Inside the cast base of a palletizing robot, the cable bundle needs a fixed point before it loops round and rises through the turning waist. The air line also parts here, at a coupling. Heights are measured down from the underside of the base's deck.

- Hangs from the deck, which can be tapped M8 from below.
- Holds a split rubber grommet for ten lines: body Ø68, flange Ø78, axis level and 136 mm down.
- Takes an air elbow with an M20×1.5 thread, 55 mm down, on the grommet's centreline and parallel to it.
- A round drive fills the space beyond 55 mm to one side of that centreline, down to 24 mm below the deck.
- The base stands on a plate 249 mm below the deck.
- Must stand a fitter's pull of 300 N along the bundle.
- Dry and dusty; 300 a year.

Everything hangs below one flat face, so one bent strip does the job: laser-cut S235, 8 mm thick and 100 mm wide, bent once. The width leaves 16 mm of steel on each side of the Ø68 grommet hole and stays 5 mm short of the drive.

The pull of 300 N at 136 mm makes 41 N m at the bend. On 100 × 8 mm that is 38 MPa, a sixth of the yield of S235. The grommet gives about 0.5 mm, so the sheet stays stiff in the hand. The 8 mm also gives the air elbow more than five turns of its M20×1.5 thread, so it needs no nut behind.

The upright is 186 mm long, which leaves 16 mm under the grommet hole. The top leg is 70 mm long, with two 9 mm holes 40 mm apart for M8 screws, set 50 mm from the upright's outer face. The inside bend radius is 12 mm, one and a half times the thickness. The air thread lies 37 mm clear above the grommet hole.

CAD program (build123d, mm):

```python
"""Harness bracket, drawn upside down: z = 0 is the underside of the base's deck, and Z points down from it."""

from collections import namedtuple
from types import SimpleNamespace as Sizes
from build123d import *

def grid(xs, ys):
    return [(x, y) for x in xs for y in ys]


LEAD = 0.8  # lead-in of bored seats
PITCH = {3: 0.5, 4: 0.7, 5: 0.8, 6: 1, 8: 1.25, 10: 1.5, 12: 1.75, 16: 2, 20: 2.5}
CLEAR = {3: 3.4, 4: 4.5, 5: 5.5, 6: 6.6, 8: 9, 10: 11, 12: 13.5, 16: 17.5, 20: 22}
BASE_HIGH = 285
BASE_DECK = 34
ANCHOR = Sizes(at=(-280, 20), level=115, union=55, bend=95, holes=grid((-50,), (-20, 20)))  # the harness is fixed here before it loops round the inside of the base
TUBE = Sizes(d=76, land=75, bore=68, collar=80, long=242, seal=95, circle=24)
Cut = namedtuple("Cut", "kind at way d depth through pitch")


def holes(kind, face, points, d, depth, through=False, pitch=None):
    """Holes into a face. kind: drill, tap, ream, sink (flat counterbore) or seat (bored, with a lead-in)."""
    return [Cut(kind, face.from_local_coords((x, y, 0)), -face.z_dir, d, depth, through, pitch or PITCH.get(d)) for x, y in points]


def machine(cuts):
    """Takes a list of holes out of the part that is being built."""
    for kinds in (("seat",), ("sink",), ("drill", "tap", "ream")):
        tools = []
        for cut in (c for c in cuts if c.kind in kinds):
            r = cut.d / 2
            side = [(r + LEAD, 0), (r, LEAD)] if cut.kind == "seat" else [(r, 0)]
            side.append((r, cut.depth))
            if cut.kind == "tap" and not cut.through:
                side += [(r - cut.pitch / 2, cut.depth), (r - cut.pitch / 2, cut.depth + 3 * cut.pitch)]
            section = Face(Wire.make_polygon([(x, 0, z) for x, z in [(0, 0), *side, (0, side[-1][1])]]))
            tools.append(Plane(cut.at, z_dir=cut.way) * Solid.revolve(section, 360, Axis.Z))
        if tools:
            add(tools, mode=Mode.SUBTRACT)


def above(z, x=0, y=0):
    return Plane((x, y, z), (1, 0, 0), (0, 0, 1))


def rod(d, z0, z1, x=0, y=0):
    return Solid.make_cylinder(d / 2, z1 - z0, above(z0, x, y))


CENTRE = [(0, 0)]
Angle = namedtuple("Angle", "leg drop wide thick radius leg_holes drop_holes")


def angle(shape):
    """Sheet bent square. The leg lies along -X with its outside on z = 0; the other side stands up, with its outside on x = 0."""
    t, r = shape.thick, shape.radius
    with BuildPart() as part:
        with BuildSketch(Plane.XZ) as side:
            Polygon((-shape.leg, 0), (0, 0), (0, shape.drop), (-t, shape.drop), (-t, t), (-shape.leg, t), align=None)
            fillet(side.vertices().sort_by_distance((0, 0, 0))[0], r + t)
            fillet(side.vertices().sort_by_distance((-t, t, 0))[0], r)
        extrude(amount=shape.wide / 2, both=True)
        add([rod(d, 0, t, x, y) for x, y, d in shape.leg_holes] + [Plane.YZ * rod(d, -t, 0, y, z) for z, y, d in shape.drop_holes], mode=Mode.SUBTRACT)
    return part.part


ANCHOR_DROP = BASE_HIGH - BASE_DECK - ANCHOR.level
HARNESS_BRACKET = Angle(70, ANCHOR_DROP + 50, 100, 8, 12, [(*at, CLEAR[8]) for at in ANCHOR.holes], [(ANCHOR_DROP, 0, TUBE.bore)])
UNION_FACE = Plane((-HARNESS_BRACKET.thick, 0, ANCHOR.union), (0, 0, -1), (-1, 0, 0))
UNION_CUTS = holes("tap", UNION_FACE, CENTRE, 20, HARNESS_BRACKET.thick, True, 1.5)

with BuildPart() as bracket:
    add(angle(HARNESS_BRACKET))
    machine(UNION_CUTS)

result = bracket.part
```
